- Rim of a 40-litre glue tank: it gives the removable lid a flat, sealed seat.
- Datum: the top of the tank's neck, a 1.9 mm stainless sheet turned inward. Its flat top runs from a 232 mm mouth to about 250 mm diameter, and the rim sits there.
- The lid is flat underneath. Four M10 swing bolts on a 312 mm circle pull it down, and they must swing past the rim.
- The rim may be up to 35 mm high, or the bolts run short.
- Seal: an O-ring of 235 mm bore and 5 mm cord, to be squeezed by a fifth.
- Pressure: 0.5 bar at most.
- Wetted by resin or hardener, and wiped clean by hand.
- 80 a year.

Flatness after welding matters most here, so the rim is a solid ring and not folded sheet. It is 304 like the neck, plasma cut as a blank and turned all over.

The bore is 232 mm, level with the mouth, so no ledge holds glue. The bolts' inner sides stand at 302 mm diameter. A 292 mm rim lets them swing past with 5 mm to spare.

The O-ring lies in a rebate of 245 mm diameter, 4 mm deep, which squeezes the 5 mm cord by 1 mm once lid and rim touch. The rebate is open toward the mouth, so it wipes clean, and tank pressure pushes the ring against its outer wall.

At 0.5 bar the lid lifts with 47,100 mm² × 0.05 MPa = 2.4 kN, about 600 N a bolt. The ring is 22 mm high, which leaves 18 mm of solid metal below the rebate. The outer edges have 1 mm chamfers.

CAD program (CadQuery, mm):

```python
"""Tank flange."""

import cadquery as cq

MOUTH_D = 232
FLANGE_D = 292
FLANGE_HEIGHT = 22
LID_REBATE = (245, 4)

result = (
    cq.Workplane("XY")
    .circle(FLANGE_D / 2)
    .extrude(FLANGE_HEIGHT)
    .edges("%CIRCLE")
    .chamfer(1)
    .faces(">Z")
    .workplane()
    .cboreHole(MOUTH_D, LID_REBATE[0], LID_REBATE[1])
)
```
